Forty-seven of these, hinged together, make one track of a small indoor robot; 188,000 are needed a year. x runs inboard from the middle of the sprocket's outer tooth ring.

- Hinge pitch 8.25 mm, on steel pins 1.2 mm across and 41 mm long, without lubrication.
- Sprocket: 20 teeth a ring, rings 2.6 mm thick at x 0 and 29.8. Midway between two pins a tooth is 4.5 mm wide at the pin line, and its tip passes that line by 1.6 mm.
- Idler: rims at x 1.7 to 6.9 and 26.6 to 38.5. Both wheels bear 1.6 mm inside the pin line.
- The track must stay on its wheels when the robot turns on the spot.
- Pull: 7.6 N at most, with the motor stalled.
- Room: x −10 to 46, and 6 mm from the pin line toward the floor.
- It should grip carpet and allow one link to be replaced.

Acetal runs dry on steel and moulds well in thin sections, and the volume justifies a tool with side cores for the pin holes.

A cleat, 42 mm long, reaches 3.6 mm from one hinge toward the floor and grips it. Four fingers reach to the next hinge and end in knuckles of 1.6 mm radius. The sprocket bears on the cleat's equally round underside, the idler on that and on the knuckles. The pin is tight in the cleat's 1.19 mm hole and free in the knuckles' 1.45 mm. That hole is set back 0.11 mm, so that a taut track keeps its pitch.

The knuckles are 17.3 mm wide in all, with 0.87 mm walls: 7.6 / (2 × 0.87 × 17.3) = 0.25 MPa. Moulding sets the thickness, not strength.

A 3.9 mm window admits the inner teeth. A bridge ties its sides together, 2 mm above the pin line and so 0.4 mm clear of the tips. The outer teeth enter between the cleats' ends.

Two horns reach 5.5 mm inside the pin line and run between the idler's rims with about 0.5 mm at each.

The model, in CadQuery:

```python
"""Track link.

x = 0 is the cleat's outer end, 2 mm outboard of the middle of the sprocket's outer tooth ring. y runs along the track, z from the pin line toward the tread.
"""

import math
import cadquery as cq

PITCH = 8.25
LINK_W = 45
CLEAT_L, CLEAT_H, CREST_W, CLEAT_END_R = 42, 3.6, 2.2, 2.8
BAR_R = 1.6  # round underside of cleat and knuckles, on which the wheels bear
NOTCHES, NOTCH_W, NOTCH_DEPTH = (9.9, 20.9, 30.5), 2.8, 0.7
DIMPLE_X, DIMPLE_D, DIMPLE_DEPTH = 18.4, 1.3, 0.4
PLATE_T, PLATE_GAP = 1.2, 2.1
FINGERS = ((3.8, 9.8, 5, 8.8), (12.9, 20.5, 13.8, 19.5), (23.4, 29.8, 24.8, 28.4), (33.7, 40.7, 35.5, 39.7))  # root from, to; tip from, to
FINGER_H, RIB_W, RIB_H, CROSS_RIB_Y = 1.5, 0.8, 1.1, 5.1
HINGE_PLAY = 0.3
BRIDGE_Y, BRIDGE_W, BRIDGE_UNDER, BRIDGE_T, BRIDGE_LEG = 4.3, 1.2, 2, 0.9, 1
TAB_W, TAB_RIB_X = 4, 42.4
HORNS, HORN_H, HORN_ROOT, HORN_TIP = (10.2, 27.3), 5.5, (1.8, 3.6), (1.2, 1.6)
PIN_TIGHT_D = 1.19
PIN_FREE_D = 1.45
KNUCKLE_HOLE_Y = PITCH - 0.11  # set back, so that a taut track keeps its pitch
DRAFT = 1


def link_hollows():
    """What is open from the link's inner side: the pockets for the next knuckles, and the room for a tooth under the bridge."""
    neck = BAR_R + HINGE_PLAY
    foot = BRIDGE_W / 2 + HINGE_PLAY
    top = foot - BRIDGE_UNDER * math.tan(math.radians(4 * DRAFT))
    hollows = (
        cq.Workplane("YZ", origin=(FINGERS[2][1], BRIDGE_Y, 0))
        .polyline([(-foot, 0), (foot, 0), (top, BRIDGE_UNDER), (-top, BRIDGE_UNDER)])
        .close()
        .extrude(FINGERS[3][0] - FINGERS[2][1])
    )
    flare = 2 * (2 * neck) * math.tan(math.radians(DRAFT))
    for _, _, tip_from, tip_to in FINGERS:
        width = tip_to - tip_from + 2 * HINGE_PLAY
        pocket = (
            cq.Workplane(origin=((tip_from + tip_to) / 2, 0, neck))
            .rect(width, 2 * neck)
            .workplane(offset=-2 * neck)
            .rect(width + flare, 2 * neck + flare)
            .loft(ruled=True)
        )
        hollows = hollows.union(pocket)
    return hollows


root, neck, end = BAR_R - RIB_W / 2, BAR_R + HINGE_PLAY, PITCH - PLATE_GAP
window_from, window_to, tab_from = FINGERS[2][1], FINGERS[3][0], FINGERS[3][1]
shoulder = math.sqrt(CLEAT_H**2 - (CREST_W / 2) ** 2)

# cleat over the hinge, with rounded ends and a notched, dimpled crest
side = (
    cq.Workplane(origin=(0, 0, RIB_W / 4 - CLEAT_H))
    .box(CLEAT_L, 2 * PITCH, 2 * CLEAT_H, centered=(False, True, False))
    .edges(">Z and |Y")
    .fillet(CLEAT_END_R)
)
notches = (
    cq.Workplane("XZ")
    .pushPoints([(x, CLEAT_H) for x in NOTCHES])
    .rect(NOTCH_W, 2 * NOTCH_DEPTH)
    .extrude(PITCH, both=True)
)
dimple = cq.Workplane(origin=(DIMPLE_X, 0, CLEAT_H)).circle(DIMPLE_D / 2).extrude(DIMPLE_DEPTH, both=True)
link = (
    cq.Workplane("YZ")
    .moveTo(-BAR_R, 0)
    .threePointArc((0, -BAR_R), (BAR_R, 0))
    .lineTo(CREST_W / 2, shoulder)
    .threePointArc((0, CLEAT_H), (-CREST_W / 2, shoulder))
    .close()
    .extrude(CLEAT_L)
    .intersect(side)
    .cut(notches)
    .cut(dimple)
)

# plate, with the window for the sprocket's tooth and the tab at the inner edge
for x0, x1, y0 in ((FINGERS[0][0], window_from, root), (window_to, tab_from, root), (tab_from, LINK_W, end - TAB_W)):
    link = link.union(
        cq.Workplane(origin=(x0, y0, 0)).box(x1 - x0, end - y0, PLATE_T, centered=(False, False, True))
    )

# cross ribs, and the tab's rim
for x0, x1, y0, y1 in (
    (FINGERS[0][3], FINGERS[2][2], CROSS_RIB_Y - RIB_W / 2, CROSS_RIB_Y + RIB_W / 2),
    (TAB_RIB_X - RIB_W, TAB_RIB_X, end - TAB_W, end),
    (LINK_W - RIB_W, LINK_W, end - TAB_W, end),
    (FINGERS[3][3], LINK_W, end - RIB_W, end),
):
    link = link.union(cq.Workplane(origin=(x0, y0, 0)).box(x1 - x0, y1 - y0, RIB_H, centered=False))

# tapered fingers with raised edges, each ending in a knuckle
for a, b, c, d in FINGERS:
    finger = (
        cq.Workplane(origin=(0, 0, -PLATE_T / 2))
        .polyline([(a, root), (b, root), (b, neck), (d, end), (d, PITCH), (c, PITCH), (c, end), (a, neck)])
        .close()
        .extrude(PLATE_T / 2 + FINGER_H)
    )
    trough = (
        cq.Workplane(origin=(0, 0, PLATE_T / 2))
        .polyline([(a + RIB_W, neck), (b - RIB_W, neck), (d - RIB_W, end), (c + RIB_W, end)])
        .close()
        .extrude(FINGER_H)
    )
    knuckle = cq.Workplane("YZ", origin=(c, PITCH, 0)).circle(BAR_R).extrude(d - c)
    link = link.union(finger).cut(trough).union(knuckle)

# bridge across the window
bridge = cq.Workplane(origin=((window_from + window_to) / 2, BRIDGE_Y, 0)).box(
    window_to - window_from + 2 * BRIDGE_LEG, BRIDGE_W, BRIDGE_UNDER + BRIDGE_T, centered=(True, True, False)
)
link = link.union(bridge).cut(link_hollows())

# guide horns
for x in HORNS:
    horn = (
        cq.Workplane(origin=(x, PITCH / 2, -PLATE_T / 2))
        .rect(*HORN_ROOT)
        .workplane(offset=PLATE_T / 2 - HORN_H)
        .rect(*HORN_TIP)
        .loft(ruled=True)
    )
    link = link.union(horn)

for y, d in ((0, PIN_TIGHT_D), (KNUCKLE_HOLE_Y, PIN_FREE_D)):
    link = link.cut(cq.Workplane("YZ", origin=(0, y, 0)).circle(d / 2).extrude(LINK_W))

result = link
```
